- Eight spring contacts of a network jack must stand in place while they are soldered into a circuit board, and must not twist there when a plug lifts them. This piece holds their roots.
- Datum: centre of the board's front face; x across, z up, mm.
- Contacts: strip 0.3 thick, 1.55 wide at the root, standing square to the board. One row at z 0.4: x -3.57, -1.53, 0.51, 2.55. The other at z -2: x -2.55, -0.51, 1.53, 3.57.
- The contacts begin to bend 1.05 in front of the board.
- Load: up to 1.5 N on a contact, 7.2 ahead of its root.
- Room: x ±5.2, z ±3.1.
- Soldering is from the board's far side. Insulation between contacts must stand 1,000 V. V-0.
- 500,000 a year.

Each root sees 1.5 x 7.2 = 11 N·mm when a plug is in, and the solder joint should not take that alone. The block is therefore 1.0 thick, which fills the straight length before the contacts bend.

Its eight slots are 1.5 wide for roots of 1.55. The 0.05 of squeeze holds the contacts while the board goes on. Within a row, 2.04 - 1.5 = 0.54 of plastic stands between slots. Round the outside the plate is 9.8 x 4.3, which leaves 0.58 beyond the end slots.

Glass-filled PBT, V-0, suits these thin webs and the heat that comes through the board during soldering. All slots run straight through, so a two-part mould forms them.

The model, in CadQuery:

```python
"""Contact block. The contacts' roots are pressed into it, a row at a time.

The board's front face lies at y = 14.3 here, not at 0; y runs from the block toward the board. x and z are the brief's.
"""

import cadquery as cq

CORNER_R = 0.3
PITCH = 1.02
CONTACT_T = 0.3
ROOT_W = 1.55
HIGH_ROW = 0.4
LOW_ROW = -2
BOARD_Y = 14.3
BLOCK_X, BLOCK_T, BLOCK_RIM, BLOCK_GRIP = 4.9, 1, 0.95, 0.05
CONTACT_XS = [(pin - 3.5) * PITCH for pin in range(8)]
CONTACT_PLACES = [(x, (HIGH_ROW, LOW_ROW)[pin % 2]) for pin, x in enumerate(CONTACT_XS)]


def across(y):
    """The plane at y, with x and z as its axes; it looks toward the front."""
    return cq.Workplane("XZ", origin=(0, y, 0))


slots = (
    across(BOARD_Y)
    .pushPoints(CONTACT_PLACES)
    .rect(ROOT_W - BLOCK_GRIP, CONTACT_T)
    .extrude(BLOCK_T)
)

block = (
    across(BOARD_Y)
    .center(0, (HIGH_ROW + LOW_ROW) / 2)
    .rect(2 * BLOCK_X, HIGH_ROW - LOW_ROW + 2 * BLOCK_RIM)
    .extrude(BLOCK_T)
    .edges("|Y")
    .fillet(CORNER_R)
    .cut(slots)
)

result = block
```
